- Inside a robot joint, this part ties the fixed gear ring to the housing and centres the motor shaft on its teeth.
- Datum: joint axis and the gear ring's rear face; plus is toward the motor.
- Gear ring: rim 85 h6; sixteen M4 × 25 screws on a 77 mm circle pass 10 mm of ring, then enter threads up to 10.5 mm deep. Grease must stay on the gear side.
- Shaft: seal 35 × 42 × 4 mm; ball bearing 35 × 47 × 7 mm with its rear face at +12. Shaft to teeth: a few hundredths at most.
- Motor case: 90 mm spigot, its flange at +14. Ten M4 screws, from the housing through that flange, and two M3, opposite each other, stand every 30° on a 100 mm circle and reach 7 and 6 mm in.
- Twelve screws with 7 mm heads on a 102 mm circle must pass it.
- Housing bore: 111 mm.
- Load: 200 N m twist, 200 N m tilt.
- 4,500 a year.

Concentricity decides this part. The rim seat, bored 84.975 mm for a light press, is the datum; the bearing seat is H6 and held to it within 0.012 mm. Turning gives both, and 6061 bar cuts cleanly and is light.

A 3 mm lip grips the ring. The seal sits in a 42 mm bore and the bearing behind it. An O-ring groove lies inside the screw circle, so grease cannot creep across that face to the screws.

The gear screws' heads are sunk 4.5 mm, leaving 7.5 mm under them and 7.5 mm of thread engaged beyond the ring. At 5 kN each they carry 16 × 5,000 × 0.15 × 0.0385 = 462 N m by friction. A full outer flange would block the twelve passing screws, so it is milled into twelve lugs, 9 mm wide and 8 mm thick. Ten M4 in them carry 375 N m, still above the 200 required.

CAD program (FreeCAD, mm):

```python
"""Large gear plate. The brief's zero, the gear ring's rear face, is at z = 38; +z is toward the motor."""

import FreeCAD as App
import Part
from FreeCAD import Vector
from math import atan2, cos, degrees, radians, sin, sqrt

CLEAR = {2: 2.4, 2.5: 2.9, 3: 3.4, 4: 4.5, 5: 5.5, 6: 6.6, 8: 9}  # ISO 273 medium
HEAD = {2: 3.8, 2.5: 4.5, 3: 5.5, 4: 7, 5: 8.5, 6: 10, 8: 13}  # ISO 4762
LEAD_IN = 0.4
PILOT_HEIGHT = 3
GROOVE = {0.8: (1.2, 0.6), 1.5: (2.1, 1.15)}  # O-ring cord: width and depth of its face groove

screw, screws = 4, 12
keeper = 3
spline_ring = (66, 1.5)
spline_d, spline_fit, spline_top = 85, 0.025, 38
gear_circle, gear_screws = 77, 16
seal = (35, 42, 4)
front = (35, 47, 7)  # bearing 6807
plate_top, lug_z, lug_top = 50, 44, 52
star, lug, lug_circle, lug_root = 94, 9, 100, 4.2
case_d, case_pilot = 92, 90

ORIGIN = Vector(0, 0, 0)
Z = Vector(0, 0, 1)


def polar(r, angle, z=0):
    return Vector(r * cos(radians(angle)), r * sin(radians(angle)), z)


def ring_of(circle, count, start=0):
    return [polar(circle / 2, start + 360 * k / count) for k in range(count)]


def corners(outline):
    """Points in the XZ plane of an outline given as (diameter, z) or (diameter, z, chamfer)."""
    plain, points = [Vector(p[0] / 2, 0, p[1]) for p in outline], []
    for k, (p, here) in enumerate(zip(outline, plain)):
        if len(p) > 2:
            for side in (plain[k - 1], plain[(k + 1) % len(plain)]):
                points.append(here + (side - here).normalize() * p[2])
        else:
            points.append(here)
    return points


def turned(outline):
    points = corners(outline)
    section = Part.Face(Part.makePolygon(points + [points[0]]))
    return section.revolve(ORIGIN, Z, 360)


def rods(spots, d, z0, z1):
    return [Part.makeCylinder(d / 2, z1 - z0, spot + Vector(0, 0, z0)) for spot in spots]


def face_groove(bore, cord, z):
    """The groove of an O-ring, into a face that looks down at z."""
    wide, deep = GROOVE[cord]
    outer = Part.makeCylinder((bore + cord + wide) / 2, deep, Vector(0, 0, z))
    inner = Part.makeCylinder((bore + cord - wide) / 2, deep, Vector(0, 0, z))
    return outer.cut(inner)


def star_plan():
    """A flange of lugs: the output screws and their key pass between them."""
    core, tip, pitch = star / 2, lug / 2, 360 / screws
    tip_centre = Vector(lug_circle / 2, 0, 0)

    # Each root fillet is tangent to the core circle and to the lug's round tip
    x = ((core + lug_root) ** 2 - (tip + lug_root) ** 2 + tip_centre.x ** 2) / (2 * tip_centre.x)
    y = sqrt((core + lug_root) ** 2 - x ** 2)
    centre = Vector(x, y, 0)
    to_core = (ORIGIN - centre).normalize()
    to_tip = (tip_centre - centre).normalize()
    on_core = centre + to_core * lug_root
    on_tip = centre + to_tip * lug_root
    middle = centre + (to_core + to_tip).normalize() * lug_root
    root_angle = degrees(atan2(y, x))

    def below(p):
        return Vector(p.x, -p.y, 0)

    one_lug = [
        Part.Arc(below(on_core), below(middle), below(on_tip)).toShape(),
        Part.Arc(below(on_tip), tip_centre + Vector(tip, 0, 0), on_tip).toShape(),
        Part.Arc(on_tip, middle, on_core).toShape(),
        Part.Arc(on_core, polar(core, pitch / 2), polar(core, pitch - root_angle)).toShape(),
    ]
    start = 45 - 540 / screws
    edges = [e.rotated(ORIGIN, Z, start + k * pitch) for k in range(screws) for e in one_lug]
    return Part.Face(Part.Wire(edges))


star_d = lug_circle + lug + 0.6


def between_lugs():
    thick = lug_top - lug_z
    plan = star_plan().translated(Vector(0, 0, lug_z))
    return Part.makeCylinder(star_d, thick, Vector(0, 0, lug_z)).cut(plan.extrude(Vector(0, 0, thick)))


def gear_plate_outline():
    """Its lip is a light press on the circular spline's h6 rim, and centres the front bearing's seat on the teeth. Bored to JS6, it is 0.008 loose at worst."""
    lip, seat = spline_top - PILOT_HEIGHT, spline_d - spline_fit
    return [(seal[1], spline_top, LEAD_IN), (seat, spline_top), (seat, lip, LEAD_IN), (case_d, lip, LEAD_IN), (case_d, lug_z), (star_d, lug_z),
            (star_d, lug_top), (case_pilot, lug_top, 0.3), (case_pilot, plate_top), (front[1], plate_top, 0.3),
            (front[1], plate_top - front[2]), (seal[1], plate_top - front[2])]


gear_screw_z = plate_top - screw - 0.5


def gear_plate_holes():
    gear_spots = ring_of(gear_circle, gear_screws, 45)
    lug_spots = ring_of(lug_circle, screws, 45 - 540 / screws)
    case_spots = lug_spots[::screws // 2]
    ledge_spots = [p for k, p in enumerate(lug_spots) if k % (screws // 2)]
    return (rods(gear_spots, CLEAR[screw], spline_top, plate_top)
            + rods(gear_spots, HEAD[screw] + 1, gear_screw_z, plate_top)
            + rods(ledge_spots, screw, lug_z, lug_top)
            + rods(case_spots, keeper, lug_z, lug_top))


plate = turned(gear_plate_outline())
plate = plate.cut(between_lugs())
plate = plate.cut(face_groove(*spline_ring, spline_top))
for hole in gear_plate_holes():
    plate = plate.cut(hole)

result = plate
Part.show(result)
```
